An AAA cell slides sideways into its bay in a battery toy and must meet its positive contact there, but only when it is the right way round. The contact is glued to the bay's end wall, in a channel 4.2 mm wide between two ribs that stand 0.85 mm off that wall. From the cell's axis, the bay's floor is 5.5 mm away; a 2.2 mm wide window leads through its 1.2 mm wall to the soldered wire. Toward the open side the end wall slopes away at 25 degrees from 4.8 mm on. The cell's button is at most 3.8 mm across and at least 0.8 high, and its flat minus end at least 4.3 across. Currents peak at 1 A; 200,000 a year.

The ribs do the sorting if the contact stays low between them. Strip 0.3 mm thick lies 0.55 mm below their tops: a 0.8 mm button reaches it, while a flat end of 4.3 mm rests on the ribs.

The strip is 3.8 mm wide, 0.2 clear of each rib. Because the cell slides in across it, a square end would catch the button. So the last 2.8 mm is bent away by 25 degrees at a 0.6 mm radius, along the sloping wall, and leads the button on.

At the other end a 2 mm tab passes through the window and has a 0.8 mm hole for the wire.

Brass conducts well, bends without cracking and takes solder; nickel plating keeps the touching face from tarnishing. Piercing, blanking and one bend suit stamping at this volume.

The model, in build123d:

```python
"""Plus contact.

The origin lies on the cell's axis, in the face that the button touches; y points to the bay's open side, z to the end wall.
CELL_Y, BAY_Y, CONTACT_TAB_END and PLUS_BEND_Y are measured from the toy's seam, 11.6 from that axis on the floor's side.
"""

from build123d import *

CELL_Y = 11.6
BAY_Y = 6.1
CONTACT_T = 0.3
CONTACT_TAB_W = 2
CONTACT_TAB_END = 3.6
PLUS_W = 3.8
PLUS_BEND_Y, PLUS_BEND_R, PLUS_RAMP, PLUS_RAMP_L = 16.4, 0.6, 25, 2.8  # its end is bent away, and leads the button in


def both_sides(half):
    """A whole outline from its half at +x."""
    return half + [(-x, z) for x, z in half[::-1] if x]


CONTACT_HOLE = (0, CONTACT_TAB_END - CELL_Y + 1, 0.8)  # x, y, diameter: takes the wire
CONTACT_CORNER_R = 0.3


def plus_outline(end):
    """The flat part's outline, from the tab's tip to the bend at y = end."""
    half, tab, floor = PLUS_W / 2, CONTACT_TAB_W / 2, BAY_Y - CELL_Y
    return both_sides([(tab, CONTACT_TAB_END - CELL_Y), (tab, floor), (half, floor), (half, end)])


bend = PLUS_BEND_Y - CELL_Y
with BuildPart() as strip:
    with BuildSketch() as flat:
        Polygon(*plus_outline(bend), align=None)
        fillet([v for v in flat.vertices() if v.Y < 0], CONTACT_CORNER_R)
        with Locations(CONTACT_HOLE[:2]):
            Circle(CONTACT_HOLE[2] / 2, mode=Mode.SUBTRACT)
    extrude(amount=CONTACT_T)
    revolve(strip.faces().sort_by(Axis.Y)[-1], Axis((0, bend, CONTACT_T + PLUS_BEND_R), (1, 0, 0)), PLUS_RAMP)
    extrude(strip.faces().sort_by(Axis.Y)[-1], PLUS_RAMP_L)

result = strip.part
```
